Each drive wheel of a 58 kg robot, 63 kg when full of dirt, hangs on a leading arm, and one design should serve left and right. Measured from the pivot, a 12 mm shaft in two flanged bushes (14 mm outside, 12 mm long), the wheel motor's axle is 82 mm forward and 7 mm down. The axle is 15 mm round with flats 12 mm apart above and below, and a plate with two M6 screws 32 mm apart clamps it from below. A 24 mm coil spring presses down at 133 mm. An M6 stop screw at 112 mm, level with the pivot, runs in a slot of the frame rail alongside. A cable guard is screwed on top with the same 32 mm pitch. There are 33 mm between rail and motor. The wheel's centre is 53 mm to the side of the arm; it can briefly carry 650 N, and the motor reacts with 15 N m. 4,000 a year.

The offset wheel twists the arm with 650 × 0.053 = 34 N m, so it needs a stout section and bushes set well apart. Flat bar of 6061-T6, 31.75 × 25.4 mm, fills the room beside the rail and needs no casting tool. It is sawn to 162 mm and milled.

The axle lies in a slot open below, 15.06 mm wide and 11.7 mm deep. Its upper flat bears on the slot's top, and its lower one stands 0.3 mm proud, so the clamp plate presses on the axle and not on the arm. Above the slot 13.7 mm of metal remain, which see about 23 MPa from the twist.

The clamp's and the guard's threads share two holes drilled right through, tapped from both faces. A pocket 25 mm wide and 4 mm deep keeps the spring in place. The stop screw's thread is cut in both flanks, and the bushes' seats are chamfered on both, so the same arm fits either side.

CAD program (FreeCAD, mm):

```python
"""Wheel arm."""

import FreeCAD as App
import Part
from FreeCAD import Vector

AXLE_X = -192
WHEEL_R = 70
PIVOT_X = -274
ARM_Z = 77
ARM_W = 31.75
ARM_H = 25.4
ARM_AXLE, ARM_STOP, ARM_SPRING, ARM_ENDS = AXLE_X - PIVOT_X, 112, 133, (-12, 150)
CLAMP_PITCH = 32
SHAFT_D = 15
SHAFT_FLATS = 12
SPRING_POCKET = 4
Y, Z = Vector(0, 1, 0), Vector(0, 0, 1)
SIDES = (1, -1)


def block(x0, x1, y0, y1, z0, z1):
    return Part.makeBox(x1 - x0, y1 - y0, z1 - z0, Vector(x0, y0, z0))


def rod(d, length, start, way=Z):
    """A pin or hole from start along way."""
    return Part.makeCylinder(d / 2, length, start, way)


ARM_BORE, ARM_SLOT_TOP, ARM_SEAT_D, ARM_THREAD, GUARD_THREAD = 14, WHEEL_R + SHAFT_FLATS / 2 - ARM_Z, 25, 14, 10.5

arm = block(*ARM_ENDS, -ARM_W / 2, ARM_W / 2, -ARM_H / 2, ARM_H / 2)
arm = arm.cut(block(ARM_AXLE - SHAFT_D / 2 - 0.03, ARM_AXLE + SHAFT_D / 2 + 0.03, -ARM_W, ARM_W, -ARM_H, ARM_SLOT_TOP))  # takes the motor's shaft on its flats

arm = arm.cut(rod(ARM_BORE, 2 * ARM_W, Vector(0, -ARM_W, 0), Y))
sink_r = ARM_BORE / 2 + 0.4
for s in SIDES:
    arm = arm.cut(Part.makeCone(sink_r, 0, sink_r, Vector(0, s * ARM_W / 2, 0), Y * -s))

arm = arm.cut(rod(ARM_SEAT_D, SPRING_POCKET, Vector(ARM_SPRING, 0, ARM_H / 2), -Z))

# for the clamp screws, and for the stop screw on either side
for s in SIDES:
    clamp = Vector(ARM_AXLE + s * CLAMP_PITCH / 2, 0, -ARM_H / 2)
    arm = arm.cut(rod(5, ARM_H, clamp))
    arm = arm.cut(rod(6, ARM_THREAD, clamp))
    arm = arm.cut(rod(6, GUARD_THREAD, clamp + Z * ARM_H, -Z))
arm = arm.cut(rod(5, ARM_W, Vector(ARM_STOP, -ARM_W / 2, 0), Y))
for s in SIDES:
    arm = arm.cut(rod(6, ARM_THREAD, Vector(ARM_STOP, s * ARM_W / 2, 0), Y * -s))

result = arm.removeSplitter()
Part.show(result)
```
